- Holds one end of a steel dust strip down on an aluminium block.
- Strip: 23.5 wide, 0.1 thick, drawn tight by hand before the screws are turned; allow a pull of 50 N. It has slots here, so only friction holds it.
- Block: flat top with two M3 threads 12 mm apart, 5.2 deep. Datum is the midpoint between them. The pan heads are 5.6 mm across, tightened with 0.6 N m.
- Around it: a window of 18.4 × 10.4 mm, with 4.2 mm corner radii, in a plastic cap. The part stays visible and is touched in service.
- Height is free up to 5 mm with the screw heads.
- Dry factory air with dust.
- 1,500 a year.

Friction has to hold the strip, so the plate must press flat and not bow between its screws. Each M3 gives about 0.6 / (0.2 × 0.003) = 1,000 N. With two slipping faces at a friction of 0.15, the pair holds 2 × 0.15 × 2,000 = 600 N against a pull of 50 N.

I laser-cut it from 1.52 mm stainless sheet. It is visible and handled, and stainless needs no coating that the screw heads would scratch. A stamping die would not pay for so simple a plate at this number.

It is 18 × 7.6 mm, which leaves 0.2 mm at each end of the window. The corners have a 3.5 mm radius, and tumbling takes off the burr that could mark the strip. Two 3.4 mm holes leave 1.3 mm of metal at the ends. With its screw heads the plate stands 3.9 mm high.

CAD program (FreeCAD, mm):

```python
"""Far clamp."""

import FreeCAD as App
import Part
from FreeCAD import Vector

CLEAR = {2.5: 2.9, 3: 3.4, 4: 4.5}
FAR_X = 6
FAR_PLATE = (18, 7.6, 1.52)


def clamp_plate(size, r, hole_x, hole_d):
    length, width, height = size
    plate = Part.makeBox(length, width, height, Vector(-length / 2, -width / 2, 0))
    corners = [e for e in plate.Edges if abs(e.CenterOfMass.z - height / 2) < 1e-6]
    plate = plate.makeFillet(r, corners)
    holes = [Part.makeCylinder(hole_d / 2, height + 2, Vector(x, 0, -1)) for x in (-hole_x, hole_x)]
    return plate.cut(holes)


FAR_CLAMP = (FAR_PLATE, 3.5, FAR_X, CLEAR[3])

result = clamp_plate(*FAR_CLAMP)
Part.show(result)
```
